- Keeps metal powder from getting past a piston that lowers a print bed, before it reaches the O-ring further down.
- Bore: 120 mm, honed stainless steel.
- Seat: a step round the piston's top edge, 108 mm in diameter and 5.5 mm high. A plate of 119.4 mm diameter screws down on top and closes it.
- Motion: 90 mm up and down, mostly in steps of 0.03 mm, at 20 mm/s at most. The piston can wander 0.12 mm to each side.
- Heat: the piston may reach about 110 °C. No oil is allowed.
- It wears, and the user changes it with the plate off.
- 60 a year, plus spares.

A rubber lip running dry in powder would let grains dig in and score the bore. Polyester felt takes the grains up between its fibres, needs no oil and stands 110 °C.

The ring is cut from 6 mm sheet with an oscillating knife on a cutting table, so it needs no tool of its own and spares are cheap. It must not be laser-cut: that melts polyester to a hard, closed rim, just where the felt rubs on the bore and has to take up grains. Its inside is 108 mm, to sit on the step. Its outside is 120.6 mm, 0.3 mm oversize a side, so it still touches all round when the piston wanders by 0.12 mm.

The seat is 5.5 mm high, so the plate squeezes the felt by 0.5 mm. That holds it without glue, and presses it outward against the bore. With the plate off, it lifts straight out.

The model, in FreeCAD:

```python
"""Build wiper."""

import FreeCAD as App
import Part
from FreeCAD import Vector

BUILD_BORE = 120
WIPER = 6

bore = BUILD_BORE - 12
outside = BUILD_BORE + 0.6
height = WIPER

result = Part.makeCylinder(outside / 2, height).cut(Part.makeCylinder(bore / 2, height))
Part.show(result)
```
